A geared lift motor hangs from an upright cross wall inside a welded steel foot. Please design the wall.

Datum: the foot's middle (y = 0) and its underside (z = 0). The wall meets the floor at z = 6, the roof at z = 230 and the side walls at y = -225 and 225. The motor comes in from behind, its axis at y = 45, z = 125. Its flange is 170 mm square with a 110 mm centring spigot 4 mm long, and has four holes for M8 on a 140 mm square. A belt wheel 106 mm across is already on its shaft and must pass through.

The motor weighs 24 kg, its centre about 210 mm behind the flange, and reacts 88 N m at peak. Cooling air must pass the wall on the side away from the motor, through at least 150 cm². One per machine, 200 a year.

The spigot and the belt wheel share one hole. At 110 mm it centres the gearbox and lets the 106 mm wheel through with 2 mm all round, so motor and wheel go in as one unit. A 0.5 mm lead-in on the rear edge helps the spigot find it.

The wall is laser-cut from 12 mm S235. That takes M8 threads directly, and the fitter needs no nuts on the far side. The motor's weight gives 24 x 9.81 x 0.21 = 49 N m, or about 180 N on each upper screw. Peak torque adds 88 / (4 x 0.099) = 222 N across each. Both are small for M8.

The gearbox's seat is milled, and masked from the powder coat that follows welding, so the flange lies on bare flat steel.

An opening 125 x 166 mm, from y = -195 to -70, passes the air: about 202 cm². It stays 30 mm clear of the motor's flange.

The part in build123d (millimetres):

```python
"""Motor bulkhead. Its bore centres the gearbox and lets the drive wheel through.

Drawn lying flat: x is the foot's y, y is the height over the foot's underside, and the motor's side faces up.
"""

from build123d import *

STANDING = (Align.CENTER, Align.CENTER, Align.MIN)
THICK_PLATE = 8
EDGE = 0.5  # lead-in at the bore
FOOT_W = 460
FOOT_H = 238
FOOT_FLOOR_T = 6
FOOT_WALL = 5
BULKHEAD_T = 12
WINDOW_H = 166
WINDOW_R = 25
BULKHEAD_WINDOW = (-195, -70)
Z_BELT_Y = 45
Z_DRIVE = 125
Z_BOLTS = 140
Z_SPIGOT = 110


def level(z):
    """Sketch plane (x, y) that faces up."""
    return Plane.XY.offset(z)


def grid(u_span, v_span, u=0, v=0):
    """The corners of a hole pattern about (u, v); a span of 0 gives a pair."""
    return [(u + a, v + b) for a in sorted({-u_span / 2, u_span / 2}) for b in sorted({-v_span / 2, v_span / 2})]


def bosses(plane, diameter, height, *spots, mode=Mode.ADD):
    """Round bosses that stand on a plane."""
    with Locations(*[plane.location * Pos(*spot) for spot in spots or [(0, 0)]]):
        Cylinder(diameter / 2, height, align=STANDING, mode=mode)


def holes(plane, diameter, depth, *spots):
    """Holes from a plane, along its normal."""
    bosses(plane, diameter, depth, *spots, mode=Mode.SUBTRACT)


def bulkhead_blank():
    with BuildSketch() as blank:
        with Locations((0, FOOT_FLOOR_T)):
            Rectangle(FOOT_W - 2 * FOOT_WALL, FOOT_H - THICK_PLATE - FOOT_FLOOR_T, align=(Align.CENTER, Align.MIN))
        with Locations((sum(BULKHEAD_WINDOW) / 2, FOOT_H / 2)):
            RectangleRounded(BULKHEAD_WINDOW[1] - BULKHEAD_WINDOW[0], WINDOW_H, WINDOW_R, mode=Mode.SUBTRACT)
    return blank.sketch


with BuildPart() as bulkhead:
    extrude(bulkhead_blank(), amount=BULKHEAD_T)
    with Locations((Z_BELT_Y, Z_DRIVE, BULKHEAD_T)):
        CounterSinkHole(Z_SPIGOT / 2, Z_SPIGOT / 2 + EDGE, counter_sink_angle=90)
    holes(level(0), 8, BULKHEAD_T, *grid(Z_BOLTS, Z_BOLTS, Z_BELT_Y, Z_DRIVE))

result = bulkhead.part
```
